Box in the place where the power lead enters a servo motor. It sits on the frame's flat top, 27 mm wide. The datum is midway between two M2.5 threads, 7.7 either side and 3.6 deep.

The 7.5 lead leaves forward, its centre 6.2 above the flat. Its rubber seal needs a chamber about 4 mm long. A 9.8 flange crimped on the lead, behind the seal, must be caught against a 100 N pull.

Inside go a bushed wire slot, 10.2 x 5.0, centred 6.9 back and 1.4 to the left, and an earth screw 2.8 high, 7.2 back and 8.3 to the right. The encoder cover begins 14.4 back. Its lead rises forward over the back of the box: the lead's underside is 6.4 above the flat at 14.9 back, and 13.8 at 6.6 back. On the left, a bolt pocket opens in the flat from 12.4 back and 9.0 out; the sealing line must miss it.

A gasket below is squeezed to 0.8. Height limit 19. IP65, parcel drops; 50,000 a year.

The box has to take a jerk on the lead and a knock in the post, so it is injection moulded in PBT-GF30 V0 with 1.6 mm walls. It is 24 x 26 mm at the foot and 12.2 high. Leaning sides and an arch open to the rim let the mould part straight up, without slides.

The arch is 7.7 mm wide, so the 9.8 flange overlaps it by about 1 mm a side through the seal. The seal's chamber is the 4.7 mm between the front wall and the screw pockets.

Those pockets are 6 mm wide and open to the top and sides. They put the screw heads on a 1.5 mm floor close to the frame, and M2.5 x 5 screws get 2.7 mm of thread. Stops 0.8 high under the floors set the gasket's squeeze.

The rear corners are 0.8 thicker inside, which leads the sealing line past the bolt pocket.

The part in FreeCAD (millimetres):

```python
"""Power outlet.

x runs back from the front of the rim, y to the right, z up from the rim; the brief's datum is at (10.4, 0, -0.8).
OUTLET_AT and OUTLET_SCREW_AT count from the motor's mounting face; the axis is the motor's, 21 below the flat."""

import math
import FreeCAD as App
import Part
from FreeCAD import Vector

BODY = 42
GASKET = 0.8  # the gap that the covers' stops leave
EDGE_R = 0.5
OUTLET_AT = 41
OUTLET_LENGTH = 24
OUTLET_BASE = 26
OUTLET_TOP = 20
OUTLET_FOOT = BODY / 2 + GASKET  # above the axis
OUTLET_HIGH = 34 - OUTLET_FOOT
OUTLET_BEVEL = (7, 6.3)
OUTLET_WALL = 1.6
OUTLET_DRAFT = 1
OUTLET_SCREW_AT = 51.4
OUTLET_SCREW_Y = 7.7
OUTLET_FLOOR = 1.5
OUTLET_RECESS = 6
OUTLET_RECESS_WALL = 1.1
OUTLET_STOP_D = 5
GUSSET, GUSSET_Y = 0.8, 7.8  # in the back corners, to lead the bead past the tie bolt's notch
TOP_HOLE = 2.8
POWER_LEAD_D = 7.5
POWER_LEAD_HIGH = 27.2  # above the axis
POWER_ARCH, ARCH_LEAN = POWER_LEAD_D + 0.2, 3


def tan(angle):
    return math.tan(math.radians(angle))


OUTLET_SCREWS = [(OUTLET_SCREW_AT - OUTLET_AT, side * OUTLET_SCREW_Y) for side in (-1, 1)]
OUTLET_LEAD = POWER_LEAD_HIGH - OUTLET_FOOT
OUTLET_SPREAD = OUTLET_HIGH * tan(OUTLET_DRAFT)  # what the draft adds to each side over the full height


def rectangle(inset, wide, z):
    x1, x2, y = inset, OUTLET_LENGTH - inset, wide / 2
    return Part.makePolygon([Vector(x1, -y, z), Vector(x2, -y, z), Vector(x2, y, z), Vector(x1, y, z), Vector(x1, -y, z)])


def outlet_block(wall=0):
    """The outlet's outside, or with a wall the room in it."""
    high, (run, fall) = OUTLET_HIGH - wall, OUTLET_BEVEL
    top = OUTLET_BASE - (OUTLET_BASE - OUTLET_TOP) * high / OUTLET_HIGH
    block = Part.makeLoft([
        rectangle(wall, OUTLET_BASE - 2 * wall, 0),
        rectangle(wall + high * tan(OUTLET_DRAFT), top - 2 * wall, high),
    ], True, True)
    bevel = App.Placement(
        Vector(OUTLET_LENGTH - run, 0, OUTLET_HIGH),
        App.Rotation(Vector(0, 1, 0), math.degrees(math.atan2(fall, run))),
    )
    above = Part.makeBox(60, 60, 30, Vector(-30, -30, -wall)).transformed(bevel.toMatrix())
    block = block.cut(above)
    return block.makeFillet(EDGE_R, [e for e in block.Edges if e.CenterOfMass.z > 0.1])


def slot(x, y, wide, z):
    """A screw recess's outline, from the screw out past the side wall."""
    r = wide / 2
    low, high = sorted((y, y + math.copysign(2 * OUTLET_RECESS, y)))
    return Part.Wire([
        Part.Arc(Vector(x - r, low, z), Vector(x, low - r, z), Vector(x + r, low, z)).toShape(),
        Part.LineSegment(Vector(x + r, low, z), Vector(x + r, high, z)).toShape(),
        Part.Arc(Vector(x + r, high, z), Vector(x, high + r, z), Vector(x - r, high, z)).toShape(),
        Part.LineSegment(Vector(x - r, high, z), Vector(x - r, low, z)).toShape(),
    ])


def drafted_slots(wide, z):
    return [
        Part.makeLoft([slot(x, y, wide, z), slot(x, y, wide + 2 * OUTLET_SPREAD, z + OUTLET_HIGH)], True, True)
        for x, y in OUTLET_SCREWS
    ]


def gusset_outline(side, grow, z):
    """A gusset's outline, rounded at the corner that stands in the room."""
    r = EDGE_R + grow
    x1, x2 = OUTLET_LENGTH - OUTLET_WALL - GUSSET - grow, OUTLET_LENGTH
    y1, y2 = GUSSET_Y - grow, GUSSET_Y + OUTLET_RECESS
    k = r * (1 - math.sqrt(0.5))
    start, middle, end = [Vector(x, side * y, z) for x, y in ((x1, y1 + r), (x1 + k, y1 + k), (x1 + r, y1))]
    corners = [end] + [Vector(x, side * y, z) for x, y in ((x2, y1), (x2, y2), (x1, y2))] + [start]
    lines = [Part.LineSegment(a, b).toShape() for a, b in zip(corners, corners[1:])]
    return Part.Wire([Part.Arc(start, middle, end).toShape()] + lines)


def lead_notch(wide, deep):
    """The arch in the outlet's front wall."""
    x, r = -1, wide / 2  # starts clear of the front
    foot = r + OUTLET_LEAD * tan(ARCH_LEAN)
    a, b = Vector(x, -foot, 0), Vector(x, foot, 0)
    c, d = Vector(x, r, OUTLET_LEAD), Vector(x, -r, OUTLET_LEAD)
    outline = Part.Wire([
        Part.LineSegment(a, b).toShape(),
        Part.LineSegment(b, c).toShape(),
        Part.Arc(c, Vector(x, 0, OUTLET_LEAD + r), d).toShape(),
        Part.LineSegment(d, a).toShape(),
    ])
    return Part.Face(outline).extrude(Vector(deep - x, 0, 0))


def outlet_bosses():
    """What stands in the outlet's room: the walls of the screw recesses, and the gussets."""
    gussets = [
        Part.makeLoft([gusset_outline(side, 0, 0), gusset_outline(side, OUTLET_SPREAD, OUTLET_HIGH)], True, True)
        for side in (-1, 1)
    ]
    return drafted_slots(OUTLET_RECESS + 2 * OUTLET_RECESS_WALL, 0) + gussets


def outlet_room():
    room = outlet_block(OUTLET_WALL)
    for boss in outlet_bosses():
        room = room.cut(boss)
    return room.fuse(lead_notch(POWER_ARCH, 2 * OUTLET_WALL)).removeSplitter()


def outlet_recesses():
    recesses = drafted_slots(OUTLET_RECESS, OUTLET_FLOOR)
    high = 2 * OUTLET_FLOOR + 1
    holes = [Part.makeCylinder(TOP_HOLE / 2, high, Vector(x, y, -high / 2)) for x, y in OUTLET_SCREWS]
    return recesses + holes


outlet = outlet_block().cut(outlet_room())
# Stops that limit the gasket's squeeze
for x, y in OUTLET_SCREWS:
    outlet = outlet.fuse(Part.makeCylinder(OUTLET_STOP_D / 2, GASKET, Vector(x, y, -GASKET)))
outlet = outlet.removeSplitter()
for recess in outlet_recesses():
    outlet = outlet.cut(recess)

result = outlet.removeSplitter()
Part.show(result)
```
